A quartz cuvette is lit from one side and watched from another, at 90°. Its holder positions it and decides which light gets in and out. Datum in mm: the cuvette's centre; z up.

- Cuvette 6 x 6 x 8, upright.
- Light comes from +x, from a grating 32 wide and 80 away. Only a band 2 wide and 7 high may reach the quartz.
- A diode on the -x side measures what passes.
- Fluorescence leaves toward +y, into a barrel of 15.96 diameter that ends at y 10. Other light must stay out.
- Glands above and below: flange 18 across, 6 mm spigot, seal seat 8.3 inside the flange. The seat must end 1.2 from the quartz. M2.5 screws at y ±6.5; 20 bar pushes each gland with 41 N.
- A plate at y -30 carries the holder by M3 screws at z ±7.
- It is drawn out by hand through an opening with room for 22 x 30.
- 1,500 a year.

One block does the holding and the masking, so slit and cuvette can shift by at most 0.1 mm against each other. It is milled from 6061 bar, 20 x 42 x 27 mm, and anodised black.

The height sets the seals. Half a cuvette, the 1.2 mm gap and the gland's 8.3 mm make 13.5 mm, so the two gland faces lie 27 mm apart. The M2.5 holes have 6 mm of thread, for about 20 N each. A broached 6.1 mm square hole guides the quartz.

Toward the grating, a slit of 2 x 7 mm is cut in a web about 1 mm thick. Outside it a pocket opens to 6 x 11 mm, because the light converges: at the block's face it is 2 + 10 x 32 / 80 = 6 mm wide. A 2 mm hole opposite leads to the diode.

Fluorescence leaves through a 4 x 7 mm window and an 8 mm bore. A wall of 1 mm parts this bore from the entry pocket. The end is recessed 17 mm wide and 2.5 mm deep, and laps the barrel by 2 mm against stray light.

The part in build123d (millimetres):

```python
"""Cuvette holder. About the cuvette: light enters through the slit at +x, and fluorescence leaves at +y, where a skirt laps the barrel."""

from build123d import *

CELL_REACH = 30
SLIT_W = 2
HOLDER_SCREW = (0, 7)
HOLDER_W, HOLDER_H, HOLDER_L, SKIRT_D, SKIRT_L = 20, 27, 42, 17, 2.5
ENTRY_W, ENTRY_H, EXIT_D, EXIT_W, LIT_H, WEB = 6, 11, 8, 4, 7, 1
CUVETTE = 6
GLAND_PITCH = 13


def opposite(point):
    return [point, (-point[0], -point[1])]


def about(middle, size):
    return middle - size / 2, middle + size / 2


CUT = Mode.SUBTRACT


def level(z):
    return Plane.XY.offset(z)


def front(y):
    """Sketch plane in x and z; depths count toward the viewer."""
    return Plane.XZ.offset(-y)


def side(x):
    return Plane.YZ.offset(x)


def outline(points, r=0):
    with BuildSketch() as sketch:
        Polygon(*points, align=None)
        if r:
            fillet(sketch.vertices(), r)
    return sketch.sketch


def rect(u, v, r=0):
    (u0, u1), (v0, v1) = sorted(u), sorted(v)
    return outline([(u0, v0), (u1, v0), (u1, v1), (u0, v1)], r)


def discs(d, *points):
    with BuildSketch() as sketch:
        with Locations(*(points or [(0, 0)])):
            Circle(d / 2)
    return sketch.sketch


def slots(middle, length, count, width=3, pitch=6):
    with BuildSketch() as sketch:
        with Locations(middle), GridLocations(pitch, 0, count, 1):
            SlotOverall(length, width, rotation=90)
    return sketch.sketch


def prism(sketch, plane, depth, draft=0):
    """A sketch extruded from a plane, narrowing by the draft."""
    with BuildPart() as solid:
        extrude(sketch, abs(depth), dir=(0, 0, 1), taper=draft)
        if depth < 0:
            mirror(about=Plane.XY, mode=Mode.REPLACE)
    return plane.location * solid.part


def block(x, y, z):
    return prism(rect(x, y), level(z[0]), z[1] - z[0])


screws = opposite((0, GLAND_PITCH / 2))
with BuildPart() as holder:
    add(block(about(0, HOLDER_W), (-CELL_REACH, HOLDER_L - CELL_REACH), about(0, HOLDER_H)))
    Box(CUVETTE + 0.1, CUVETTE + 0.1, HOLDER_H, mode=CUT)
    add(prism(discs(SLIT_W), side(0), -HOLDER_W), mode=CUT)  # to the reference diode
    add(prism(slots((0, 0), LIT_H, 1, SLIT_W), side(0), HOLDER_W), mode=CUT)
    add(prism(slots((0, 0), ENTRY_H, 1, ENTRY_W), side(CUVETTE / 2 + WEB), HOLDER_W), mode=CUT)
    add(prism(slots((0, 0), LIT_H, 1, EXIT_W), front(0), -HOLDER_L), mode=CUT)
    add(prism(discs(EXIT_D), front(CUVETTE / 2 + WEB), -HOLDER_L), mode=CUT)
    add(prism(discs(SKIRT_D), front(HOLDER_L - CELL_REACH), SKIRT_L), mode=CUT)
    for up in (-1, 1):
        for d, depth in ((2.5, 6), (2.05, 7.5)):
            add(prism(discs(d, *screws), level(up * HOLDER_H / 2), -up * depth), mode=CUT)
    for d, depth in ((3, 8), (2.5, 10)):
        add(prism(discs(d, *opposite(HOLDER_SCREW)), front(-CELL_REACH), -depth), mode=CUT)

result = holder.part
```
